One cheek of a hinge link needs a pivot on the far wall of the door cup. A pin right across isn't possible, because another link swings through the middle.

From the wall's inner face, going inward: the cheek lies between 0.2 and 1.2 mm, and the other link comes as near as 3.6 mm. The wall is 0.8 mm sheet with a 2.6 mm hole. The cheek's hole will be made 0.1 mm larger than your pin.

The pin can only be put in from inside the cup, through the cheek; a tool can reach the wall's outside afterwards. When somebody pushes a fully open door, the cheek loads the pin with about 420 N. It must stay tight for 40,000 cycles. Expect 2,000,000 a year, made as cheaply as possible.

Since it enters from inside and can be worked from outside, the pin is shouldered: a thick body for the cheek, and a thin tail through the wall that is staked. Cold-heading makes that shape from wire without waste, and soft C10C stakes well. It is nickel-plated.

The body is 3.2 mm across, which gives a 0.3 mm shoulder round the 2.6 mm hole to stake against. It is 2.2 mm long, 1 mm past the cheek and 1.4 mm short of the other link, and its free end is chamfered 0.3 mm.

The tail is 2.5 mm and ends in a staked head 3.8 mm across and 0.5 mm high. The cheek's load acts 0.7 mm from the wall: 420 × 0.7 / 1.53 gives about 190 MPa at the tail's root.

The model, in CadQuery:

```python
"""Stub pin."""

import cadquery as cq

PIN_D = 2.5
STUB_D = 3.2
CUP_T = 0.8
HEAD_R = 0.3
STUB_L = 2.2
STAKE_H = 0.5
STUB_HEAD_D = 3.8

pin = (
    cq.Workplane("XY")
    .circle(STUB_D / 2)
    .extrude(-STUB_L)
    .faces("<Z")
    .edges()
    .chamfer(HEAD_R)
    .faces(">Z")
    .workplane()
    .circle(PIN_D / 2)
    .extrude(CUP_T)
    .faces(">Z")
    .workplane()
    .circle(STUB_HEAD_D / 2)
    .extrude(STAKE_H)
)

result = pin
```
